With the power off, a recliner actuator's gearing can run backward. A small friction brake on the motor shaft must prevent that. It works on a polished steel drum, 10 mm in diameter, with 4.5 mm of usable length. A fixed lug, 6.4 mm wide and 2.4 mm thick, stands beside the drum, its middle 8.6 mm from the axis and its width at right angles to the radius. The brake must hold 22 N mm in both directions at a greased friction of 0.05. The motor drives through it both ways at up to 3,500 rpm, so the drag may not pass 40 N mm even at a friction of 0.15. One brake per actuator, 100,000 a year.

Drag that hardly changes with friction is the hard part. A coil spring wrapped on the drum gives it if the leading end is always the one that's held, because the lug then eases the coils instead of tightening them.

So both ends get a straight leg, 9.5 mm long, pointing the same way, one on each side of the lug. The legs stand 10 mm apart inside, which leaves 1.8 mm a side for scatter in their angle.

The wire is 0.8 mm spring steel, wound 3.5 turns at 0.9 mm pitch. The coils take up 4 mm of the drum. Relaxed, they are wound 55° further, to a bore of 9.55 mm. That preload is EI × 0.96 rad / 119 mm = 33.5 N mm. Times 1 − e^(−22μ), it drags 22 N mm at 0.05 and 32 N mm at 0.15. The holding figure is only just reached, so the bore has to be gauged.

CAD program (CadQuery, mm):

```python
"""Brake spring. As it sits on the drum: right-hand coils that rise from Z = 0, with a leg toward -Y at each end."""

import cadquery as cq

DRUM_D = 10
BRAKE_WIRE = 0.8
BRAKE_TURNS = 3.5
BRAKE_PITCH = 0.9
BRAKE_R = (DRUM_D + BRAKE_WIRE) / 2
BRAKE_LEG = 9.5

coils = cq.Wire.makeHelix(BRAKE_PITCH, BRAKE_TURNS * BRAKE_PITCH, BRAKE_R).Edges()[0]
start, end = coils.positionAt(0), coils.positionAt(1)
drop = cq.Vector(0, BRAKE_LEG, 0)

leg = cq.Edge.makeSpline(
    [start - drop, start], tangents=[cq.Vector(0, 1, 0), coils.tangentAt(0)]
)
end_leg = cq.Edge.makeSpline(
    [end, end - drop], tangents=[coils.tangentAt(1), cq.Vector(0, -1, 0)]
)

# One smooth curve from leg to leg
path = cq.Wire.assembleEdges(coils.fuse(leg, end_leg).clean().Edges())

spring = (
    cq.Workplane("ZX", origin=(start - drop).toTuple())
    .circle(BRAKE_WIRE / 2)
    .sweep(path, transition="transformed")
)

result = spring
```
